- Main tube of a tabletop telescope, between the objective cell and a reducer.
- Datum: front face, which seats in the cell. The cell has a 30 x 0.5 mm inside thread, 5 mm deep.
- The reducer seats 109 mm behind the datum; its 27 x 0.5 mm outside thread reaches 5 mm forward.
- A mount ring, 30.25 mm in bore and 7 mm long, sits 90 mm behind the datum. The tube must slide in it 12 mm forward and 5 mm back from there, without turning.
- In the ring an M3 thumbscrew presses on the tube from above. An M2 screw, 135° round from it, ends 14 mm from the axis.
- The light is 23.5 mm across at the front and narrows to the rear.
- Load: 20 N on the eye end, up to 152 mm behind the ring.
- Indoors; 800 a year.

Drawn brass tube, 30 mm outside and 26 mm inside, needs only facing, threading and one milled slot. It is free-cutting C360. The bore clears the light, and 20 N × 152 mm over the 912 mm³ left at the rear thread is only 3.3 MPa. What the 2 mm wall has to carry is the features.

The front thread is cut 6 mm long on the outside. The rear thread is cut inside, after boring to its core, and leaves 1.5 mm of wall.

A closed keyway takes the M2 screw. It is 2.2 mm wide and runs from 84 to 103 mm behind the front face, so its ends stop the slide after 17 mm in all, and its sides keep the tube upright. At 1.2 mm deep it clears the screw's tip by 0.2 mm. It leaves 0.8 mm of wall, and 0.55 mm in the last millimetre, where it lies over the rear thread's run-out.

The model, in OpenSCAD:

```openscad
// Barrel.

$fn = 96;

FINE = 0.5;  // pitch and length of the tube threads, and how they end
THREAD_L = 5;
RUN_OUT = 1;
M2 = 2;
M2_CLEAR = 2.2;
HOOD_AT = -125;
HOOD_L = 35;
BARREL_D = 30;
BARREL_END = 19;
BARREL_BORE = 26;
BARREL_THREAD = 27;
KEYWAY_DEPTH = 1.2;
BALANCE = [-12, 5];

CELL_AT = HOOD_AT + HOOD_L;
BARREL_L = BARREL_END - CELL_AT;
KEYWAY_AT = -CELL_AT - (BALANCE[0] + BALANCE[1]) / 2;
KEYWAY_L = BALANCE[1] - BALANCE[0] + M2;

eps = 0.01;

module bore(d, depth) {
    translate([0, 0, BARREL_L - depth])
        cylinder(d = d, h = depth + eps);
}

module barrel() {
    chamfer = 0.7 * FINE;
    difference() {
        rotate_extrude()
            polygon([
                [0, 0],
                [BARREL_D / 2 - chamfer, 0],
                [BARREL_D / 2, chamfer],
                [BARREL_D / 2, BARREL_L],
                [0, BARREL_L]
            ]);
        bore(BARREL_BORE, BARREL_L + eps);
        bore(BARREL_THREAD - FINE, THREAD_L + 2 * RUN_OUT);
        bore(BARREL_THREAD, THREAD_L + RUN_OUT);
    }
}

// keeps the tube upright and ends the slide
module keyway() {
    translate([BARREL_D / 2 - KEYWAY_DEPTH, 0, KEYWAY_AT])
        hull()
            for (side = [-1, 1])
                translate([0, 0, side * (KEYWAY_L - M2_CLEAR) / 2])
                    rotate([0, 90, 0])
                        cylinder(d = M2_CLEAR, h = KEYWAY_DEPTH + eps);
}

difference() {
    barrel();
    keyway();
}
```
